- Guards fingers from a small belt drive, and the belt from falling chips.
- Datum: centre of the plate that it stands on, 50 x 104 mm; z = 0 on the plate.
- Inside, two pulleys turn at y = +25 and y = -32. Their flanges are 32 mm across and end at z = 21.
- The plate has M3 threads, 7 mm deep, at (±21, ±48).
- It must come off with one key, without disturbing the belt.
- Height: at most 35 mm.
- Indoor use, no load beyond a knock.
- Number: 100 a year.

For 100 covers a year no mould pays, so the cover is sintered in nylon powder with 2 mm walls.

It fills the plate's outline, because the end pulley needs it: the flange reaches y = -48, and the inside of the end wall, which leans in by 2 degrees, stands at 49.3 mm there. That leaves 1.3 mm.

The top is slightly crowned and 29 mm high, with about 6 mm of air above the pulleys.

The screws go in the four corners, where the round pulleys leave space. Each corner is notched down to a solid pad 10 mm high, so an M3 x 16 screw reaches 6 mm into the plate and its head stays in easy reach. Four screws free the cover, and the belt stays where it is.

The model, in CadQuery:

```python
"""Belt cover."""

from math import radians, tan
import cadquery as cq

CLEARANCE = {3: 3.4, 4: 4.5, 5: 5.5, 6: 6.6, 8: 9}
Z_HEAD_H = 50
BELT_PLATE_L = 104
BELT_CORNER = 1.5
LID_H, LID_WALL, LID_LEDGE, LID_DRAFT, LID_ROUND, LID_NOTCH, LID_CROWN_R = 29, 2, 10, 2, 3.5, 3.4, 150
LID_HOLES = (42, 96)


def lid_body(wall):
    """The belt cover's outside, or with `wall` the room in it; each corner is notched for a screw."""
    high, notch = LID_H + LID_WALL, LID_NOTCH + wall
    less = 2 * wall
    less_at_top = 2 * (wall + high * tan(radians(LID_DRAFT)))
    crown = (
        cq.Workplane("XZ")
        .center(0, LID_H - LID_CROWN_R)
        .circle(LID_CROWN_R - wall)
        .extrude(BELT_PLATE_L, both=True)
    )
    notches = (
        cq.Workplane("XY", origin=(0, 0, 0 if wall else LID_LEDGE))
        .rarray(LID_HOLES[0] + 2 * notch, LID_HOLES[1] + 2 * notch, 2, 2)
        .rect(4 * notch, 4 * notch)
        .extrude(LID_H)
        .edges("|Z")
        .fillet(notch)
    )
    return (
        cq.Workplane("XY")
        .rect(Z_HEAD_H - less, BELT_PLATE_L - less)
        .workplane(offset=high)
        .rect(Z_HEAD_H - less_at_top, BELT_PLATE_L - less_at_top)
        .loft(ruled=True)
        .intersect(crown)
        .faces("%CYLINDER")
        .edges()
        .fillet(LID_ROUND - wall)
        .cut(notches)
    )


def make_belt_cover():
    corner_edges = cq.selectors.BoxSelector(
        (-Z_HEAD_H, -BELT_PLATE_L, 1), (Z_HEAD_H, BELT_PLATE_L, LID_LEDGE - 1)
    )
    screw_holes = cq.Workplane("XY").rarray(*LID_HOLES, 2, 2).circle(CLEARANCE[3] / 2).extrude(LID_LEDGE)
    return (
        lid_body(0)
        .edges(corner_edges)
        .chamfer(BELT_CORNER)
        .cut(lid_body(LID_WALL))
        .cut(screw_holes)
    )


result = make_belt_cover()
```
